Each drone has four legs, and each needs a fitting that joins its top to the underside of the hub plate. That makes 400 a year.

Take as datum the point where the leg's axis meets the plate's underside. The leg is a 20 mm tube that leans 19° outward going down, and it ends 20 mm along its axis below the datum. A 4.5 mm cross hole, 40 mm along the axis, runs level and square to the lean. The 3 mm hub plate has 5.5 mm holes at the datum and 40 mm toward the hub's centre, for M5 x 10 screws from above.

In a hard landing the leg pushes up with 480 N and toward the centre with about 460 N. The legs must come off for repair. Mud and chemicals reach this place.

The sideways push tries to tip the fitting, so its foot should be long and reach both screws. I mill it from a 6061-T6 block, because the 19° seat and the flat foot must agree, and anodise it black.

The foot runs 50 mm toward the centre and is 14 mm thick. The stem is 26 mm square around the tube, leaving about 3 mm of wall beside the 20.1 mm seat. The seat is 36 mm deep and ends where the tube does. One M4 cross bolt holds the leg, so a bent one can be drawn out.

The screw at the datum stands above the tube. Its M5 thread is therefore blind, 9 mm deep, and stays clear of the seat. The other is tapped right through the foot.

A 6.5 mm radius eases the inner corner between stem and foot, where bending is greatest. Outer edges have 6 mm chamfers.

CAD program (CadQuery, mm):

```python
"""Leg socket."""

import math
import cadquery as cq

M4_CLEAR = 4.5
PITCH = {3: 0.5, 4: 0.7, 5: 0.8, 6: 1, 8: 1.25}
SPLAY = 19
TUBE_SEAT = 20.1
SEAT_LEAD_IN = 0.5
COS = math.cos(math.radians(SPLAY))
TEE_T, TEE_EDGE, TEE_NECK_R = 26, 6, 6.5
SOCKET_L, SOCKET_STOP, SOCKET_BOLT, SOCKET_FOOT_L, SOCKET_FOOT_H, SOCKET_SCREWS, SOCKET_THREAD_L = 56, 20, 40, 50, 14, (0, 40), 9


def polar(r, degrees):
    return r * math.cos(math.radians(degrees)), r * math.sin(math.radians(degrees))


def tapped(body, x, d, depth):
    """A blind thread, drilled three pitches deeper."""
    thread = cq.Workplane("XZ").center(x, 0).circle(d / 2).extrude(depth)
    drill = cq.Workplane("XZ").center(x, 0).circle((d - PITCH[d]) / 2).extrude(depth + 3 * PITCH[d])
    return body.cut(thread).cut(drill)


mouth = polar(SOCKET_L, -90 - SPLAY)
side = polar(TEE_T / 2, -SPLAY)
half_top = TEE_T / 2 / COS
neck = (half_top - SOCKET_FOOT_H * math.tan(math.radians(SPLAY)), -SOCKET_FOOT_H)


def socket_outline():
    """Its foot lies under the hub plate, at y = 0."""
    return [
        (-half_top, 0),
        (mouth[0] - side[0], mouth[1] - side[1]),
        (mouth[0] + side[0], mouth[1] + side[1]),
        neck,
        (SOCKET_FOOT_L, -SOCKET_FOOT_H),
        (SOCKET_FOOT_L, 0),
    ]


def is_mouth(edge):
    """Whether an edge of the outline lies across the open end of the seat."""
    c = edge.Center()
    return math.hypot(c.x - mouth[0], c.y - mouth[1]) < 1e-3


# A fitting lying flat
socket = (
    cq.Workplane("XY")
    .polyline(socket_outline())
    .close()
    .extrude(TEE_T / 2, both=True)
    .edges("|Z")
    .edges(cq.selectors.NearestToPointSelector((*neck, 0)))
    .fillet(TEE_NECK_R)
)
socket = socket.faces("|Z").edges().filter(lambda e: not is_mouth(e)).chamfer(TEE_EDGE)

# Tube seat with its lead-in, turned about the leg's axis
seat_r, seat_depth = TUBE_SEAT / 2, SOCKET_L - SOCKET_STOP
seat = (
    cq.Workplane(cq.Plane(origin=(*mouth, 0), xDir=(*polar(1, -SPLAY), 0), normal=(0, 0, 1)))
    .polyline([
        (0, 0),
        (seat_r + SEAT_LEAD_IN, 0),
        (seat_r, SEAT_LEAD_IN),
        (seat_r, seat_depth),
        (0, seat_depth),
    ])
    .close()
    .revolve(360, (0, 0), (0, 1))
)
socket = socket.cut(seat)

# Bolt across the seat
bolt = (
    cq.Workplane("XY")
    .center(*polar(SOCKET_BOLT, -90 - SPLAY))
    .circle(M4_CLEAR / 2)
    .extrude(TEE_T, both=True)
)
socket = socket.cut(bolt)

# Screws down from the hub plate
socket = tapped(socket, SOCKET_SCREWS[0], 5, SOCKET_THREAD_L)
socket = socket.cut(cq.Workplane("XZ").center(SOCKET_SCREWS[1], 0).circle(5 / 2).extrude(SOCKET_FOOT_H))

result = socket
```
